Researchers aim a robot hand by loosening a pivot, tilting the hand and clamping it again, perhaps several times a day. The nut for that pivot bears on an aluminium cheek with a 12 mm bore and a round end 31 mm across. The bolt is of 303 stainless steel. Its M10 thread starts 1 mm outside the cheek's face and is 11 mm long. The clamp needs 5 kN, and people tighten it with the same 5 mm bar that fits the bolt's head. It is used indoors with bare hands; ten a year are enough.

Frequent use by hand asks for a nut that is easy to grip and doesn't mark the cheek. I turn it from 303 stainless, which machines well and needs no plating that would wear off. The bolt is of 303 too, and such a pair seizes when it is tightened dry. Thread and bearing face must therefore get anti-seize paste before first use, and again as soon as the nut turns roughly. On the face the paste also keeps the nut from scoring the aluminium.

Its diameter of 31 mm follows the cheek's round end. The bearing face is 30 mm across, and over the 12 mm bore that leaves 594 mm². At 5 kN the pressure on the aluminium is 8.4 MPa.

The length is 16 mm. The bolt's whole thread engages and its end stays 4 mm inside the outer face, where no fingers meet it. The outer edge has a 1.8 mm chamfer.

With pasted surfaces I take a friction of 0.15. For 5 kN the M10 thread then needs about 5.1 N m. The wide bearing face rubs at a mean radius of 11.1 mm and adds 0.15 × 5,000 × 0.0111 = 8.3 N m, which makes 13.4 N m in all. A cross hole for the 5 mm bar sits at half length. It is 8 mm deep and stops 2.5 mm short of the thread. A hand 100 mm from the axis pushes with 134 N, which puts about 920 MPa in the bar at the hole's mouth. A plain steel bar would bend, so it must be of steel hardened to at least 45 HRC.

The part in build123d (millimetres):

```python
"""Clevis nut."""

from typing import NamedTuple
from build123d import *

THREAD_PITCH = {1.6: 0.35, 2: 0.4, 2.5: 0.45, 3: 0.5, 4: 0.7, 5: 0.8, 10: 1.5}
HEAD_D, HEAD_L, HEAD_CHAMFER = 31, 16, 1.8


class Drilling(NamedTuple):
    """A hole from its mouth inward. kind: drill, ream or tap; sink: diameter of its countersink; recess: diameter and depth of its counterbore."""
    at: tuple
    along: tuple
    d: float
    depth: float
    kind: str = "drill"
    sink: float = 0
    blind: bool = False
    recess: tuple = (0, 0)

    @property
    def core(self):
        if self.kind == "ream":
            return round(self.d - 0.2, 1)
        return round(self.d - THREAD_PITCH[self.d], 2) if self.kind == "tap" else self.d

    @property
    def core_depth(self):
        return self.depth + (2 * THREAD_PITCH[self.d] if self.kind == "tap" else 0.6 * (self.kind == "ream"))


UP = (0, 1, 0)
STANDING = (Align.CENTER, Align.CENTER, Align.MIN)


def drill(*holes):
    for hole in holes:
        mouth = Plane(hole.at, z_dir=hole.along)
        with Locations(mouth):
            Cylinder(hole.d / 2, hole.depth, align=STANDING, mode=Mode.SUBTRACT)
            if hole.sink:
                Cone(hole.sink / 2, hole.d / 2, (hole.sink - hole.d) / 2, align=STANDING, mode=Mode.SUBTRACT)
            if hole.recess[0]:
                Cylinder(hole.recess[0] / 2, hole.recess[1], align=STANDING, mode=Mode.SUBTRACT)
            if hole.blind:
                Cylinder(hole.core / 2, hole.core_depth, align=STANDING, mode=Mode.SUBTRACT)


def turn(profile, mode=Mode.ADD):
    """Revolves a profile of (radius, z) about Z."""
    with BuildSketch(Plane.XZ, mode=Mode.PRIVATE) as section:
        Polygon(*profile, align=None)
    revolve(section.sketch, Axis.Z, mode=mode)


BOLT_M = 10
TOMMY_HOLE = Drilling((0, -HEAD_D / 2, -HEAD_L / 2), UP, 5, 8, blind=True)  # for the bar that tightens bolt and nut
HEAD_OUTLINE = [(HEAD_D / 2 - 0.5, 0), (HEAD_D / 2, -0.5), (HEAD_D / 2, HEAD_CHAMFER - HEAD_L), (HEAD_D / 2 - HEAD_CHAMFER, -HEAD_L)]

with BuildPart() as nut:
    turn([(BOLT_M / 2, 0), *HEAD_OUTLINE, (BOLT_M / 2, -HEAD_L)])
    drill(TOMMY_HOLE)

result = nut.part
```
